Under the turning column of a palletizing robot, a bath of gear oil has to be shut from below. Measured from the column's axis and the joint face under the cast base, the bath's mouth is Ø477 with a faced ring round it out to Ø540, and the gearbox turns 4 mm above the joint. A cable tube comes down through the middle with a Ø120 running sleeve that ends 12 mm below the joint; it turns ±170° at up to 100°/s, and the tube itself ends at 18 mm. Only the oil's weight loads the part, but the oil must be drained in place through a Ø400 hole in the stand below, and 1,500 are needed a year.

The part is a flat ring that seals twice: against the base, and against a turning tube. I cut it by laser from 15 mm aluminium plate, which needs no casting tool. The thickness follows from the shaft seal: a 120 × 150 × 12 seal sits in a bore from the oil side, and 3 mm remain under it as a lip with a Ø132 hole.

An O-ring groove on Ø490, for a 487 × 3 ring, lies just outside the bath's mouth. Twelve M8 screws stand on Ø514, outside the ring, so their holes stay dry. Two 8 mm dowels centre the seal on the tube; the second sits in a slot 2 mm longer than wide, so it only sets the angle. Seat, groove and holes are cut in one holding to keep them true to each other. The M12 × 1.5 drain is 150 mm from the centre, within reach through the stand's hole.

The part in OpenSCAD (millimetres):

```openscad
// Oil pan. z counts down from its joint

$fn = 96;
FINE = 360;  // facets of the large circles
eps = 0.01;

SLOT_PLAY = 2;  // a dowel's slot is this much longer than wide
CLEAR = 9;  // for the M8 screws
PLUG_M = 12;
PAN_D = 536;
PAN_T = 15;
PAN_RING_D = 492;
PAN_SEAL = [120, 150, 12];
PAN_HOLE_D = 132;
PAN_SCREWS_D = 514;
PAN_SCREWS_COUNT = 12;
PAN_DOWELS = [0, 150];  // angles on the screws' circle
PIN = [8, 16];  // the dowels' diameter and length
DRAIN_1 = [0, -150];  // in the pan, reached through the pedestal's top

CORD = 3;
GROOVE = [4, 2.5];  // the groove's width and depth squeeze the cord by 17%
RING_SUNK = GROOVE[1] - CORD / 2;

dowel_depth = PIN[1] / 2 + 1;

// The height of a 140 degree drill's point.
function point_of(d) = d / 2 * tan(20);

module pan_blank() {
    difference() {
        circle(d = PAN_D, $fn = FINE);
        circle(d = PAN_HOLE_D, $fn = FINE);
    }
}

// A bored seat that goes up from the joint face, with a chamfered mouth.
module bore(d, depth, lead = 1) {
    rotate_extrude($fn = FINE)
        polygon([
            [0, -eps],
            [d / 2 + lead + eps, -eps],
            [d / 2, lead],
            [d / 2, depth],
            [0, depth]
        ]);
}

// The groove in a flat face for the 3 mm O-ring that fits a bore of d; its middle lies on a circle of d - 2.
module face_groove(d) {
    rotate_extrude($fn = FINE)
        translate([d / 2 - RING_SUNK, 0])
            square([GROOVE[0], 2 * GROOVE[1]], center = true);
}

module clear_holes() {
    for (k = [0 : PAN_SCREWS_COUNT - 1])
        rotate([0, 0, 15 + 360 * k / PAN_SCREWS_COUNT])
            translate([PAN_SCREWS_D / 2, 0, -1])
                cylinder(d = CLEAR, h = PAN_T + 2);
}

module dowel_hole() {
    r = PIN[0] / 2;
    rotate_extrude()
        polygon([
            [0, -1],
            [r, -1],
            [r, dowel_depth],
            [r - 0.1, dowel_depth],
            [r - 0.1, dowel_depth + 0.5],
            [0, dowel_depth + 0.5 + point_of(2 * r - 0.2)]
        ]);
}

// The last dowel only clocks the joint, in a slot that is long along x.
module dowel_slot() {
    translate([0, 0, -1])
        linear_extrude(dowel_depth + 1)
            hull()
                for (x = [-SLOT_PLAY / 2, SLOT_PLAY / 2])
                    translate([x, 0])
                        circle(d = PIN[0]);
}

module dowel_holes() {
    rotate([0, 0, PAN_DOWELS[0]])
        translate([PAN_SCREWS_D / 2, 0, 0])
            dowel_hole();

    // the slot points toward the first dowel
    rotate([0, 0, PAN_DOWELS[1]])
        translate([PAN_SCREWS_D / 2, 0, 0])
            rotate([0, 0, 90 - (PAN_DOWELS[1] - PAN_DOWELS[0]) / 2])
                dowel_slot();
}

module oil_port() {
    translate([DRAIN_1[0], DRAIN_1[1], -1])
        cylinder(d = PLUG_M, h = PAN_T + 2);
}

difference() {
    linear_extrude(PAN_T)
        pan_blank();
    bore(PAN_SEAL[1], PAN_SEAL[2]);
    face_groove(PAN_RING_D);
    clear_holes();
    dowel_holes();
    oil_port();
}
```
